We need the piece joining a bench's leg to its seat. Datum: where the leg's axis meets the seat's underside. The leg has an R 1 1/2 pipe thread to ISO 7-1. It ends 8.5 mm below the datum, and 17.5 mm of it must be held.

The seat is a 38 mm pine plank, grain lengthwise. Its side is 44 mm from the datum, with the last 3 mm rounded, and its end is 110 mm away. The bench's centre line is 97 mm to the other side. The plank's width changes by 1.1% through the year.

Load: 1,600 N down, plus 100 N lengthwise at the floor, 392 mm below. The seat goes on last, with a driver 60 mm across upright beside the leg; a longer bit must also pass a 105 mm round foot below. From 93 to 189 mm below the datum the leg runs through a pipe tee 57 mm across, which the driver must clear too; the tee's 56 mm branch points to the bench's centre line. The piece is wrenched on at about 200 N m. Indoor use; 800 a year.

The seat's flat ends 41 mm from the leg's axis, but there is room lengthwise. So the plate is an oval, 72 mm across and 150 mm along the grain.

Four 5 mm wood screws hold it, 30 x 120 mm apart. Their axes are 61.8 mm from the leg's, so the axis of a long bit passes the foot by 9.3 mm. The tee's branch sets the 120 mm: at 110 mm the inner screws' axes are only 27 mm from it, and the 60 mm driver fouls it by 3 mm. At 120 mm they are 32 mm from it, so the driver clears it by 2 mm, and the leg and the tee's barrel by more. At the outer screws, 112 mm from the centre line, the wood moves 1.2 mm; cross-grain slots allow 1.5 mm.

Sway gives 39 N m. Two screws share about 290 N, and the plate's other end presses back as hard, 45 mm from the hub. In the 7 mm plate that is about 22 MPa.

Ductile iron bears that, and 800 a year justify a sand-casting pattern. The 60 mm hub has 2° of draft and a 3 mm root fillet. Face, bore and thread are turned in one chucking, so the leg stands square. The slots are milled.

CAD program (CadQuery, mm):

```python
"""Top flange."""

import cadquery as cq

THREAD_D = 47.8
LEAD_IN = 0.5
ROOT_R = 3
DRAFT = 2
TOP_W, TOP_L, TOP_T = 72, 150, 7  # oval, its length along the grain
TOP_HUB_D, TOP_H, TOP_EDGE_R = 60, 26, 1.5
TOP_PITCH_X, TOP_PITCH_Y = 30, 120  # four screws; an upright 60 mm driver clears the leg, and the tee's branch by 2 mm
SLOT_W, SLOT_TRAVEL = 6, 3  # across the grain, so that the plank can swell and shrink
WOOD_HEAD = 10
TOP_SCREWS = [(x * TOP_PITCH_X / 2, y * TOP_PITCH_Y / 2) for x, y in ((1, 1), (-1, 1), (-1, -1), (1, -1))]


def socket(depth):
    """A threaded socket, from its mouth at z = 0 downward."""
    r = THREAD_D / 2
    return (
        cq.Workplane("XZ")
        .polyline([(0, 0), (0, -depth), (r, -depth), (r, -LEAD_IN), (r + LEAD_IN, 0)])
        .close()
        .revolve(360, (0, 0), (0, 1))
    )


def top_flange_body():
    """Oval plate and plain hub, solid, drawn upside down: the face for the seat is z = 0 and +z points down the leg."""
    plate = (
        cq.Workplane("XY")
        .slot2D(TOP_L, TOP_W, 90)
        .extrude(TOP_T, taper=DRAFT)
        .faces(">Z")
        .edges()
        .fillet(TOP_EDGE_R)
    )
    hub = (
        cq.Workplane("XY", origin=(0, 0, TOP_T))
        .circle(TOP_HUB_D / 2)
        .extrude(TOP_H - TOP_T, taper=DRAFT)
    )
    return (
        plate.union(hub)
        .edges(cq.selectors.NearestToPointSelector((0, 0, TOP_T)))
        .fillet(ROOT_R)
        .faces(">Z")
        .edges()
        .fillet(TOP_EDGE_R)
    )


sink = (WOOD_HEAD - SLOT_W) / 2
slots = (
    cq.Workplane("XY")
    .pushPoints(TOP_SCREWS)
    .slot2D(SLOT_TRAVEL + SLOT_W, SLOT_W)
    .extrude(TOP_T)
)
sinks = (
    cq.Workplane("XY", origin=(0, 0, TOP_T - sink))
    .pushPoints(TOP_SCREWS)
    .slot2D(SLOT_TRAVEL + SLOT_W, SLOT_W)
    .extrude(sink + 1, taper=-45)
)

result = (
    top_flange_body()
    .cut(socket(TOP_H).translate((0, 0, TOP_H)))
    .cut(slots)
    .cut(sinks)
)
```
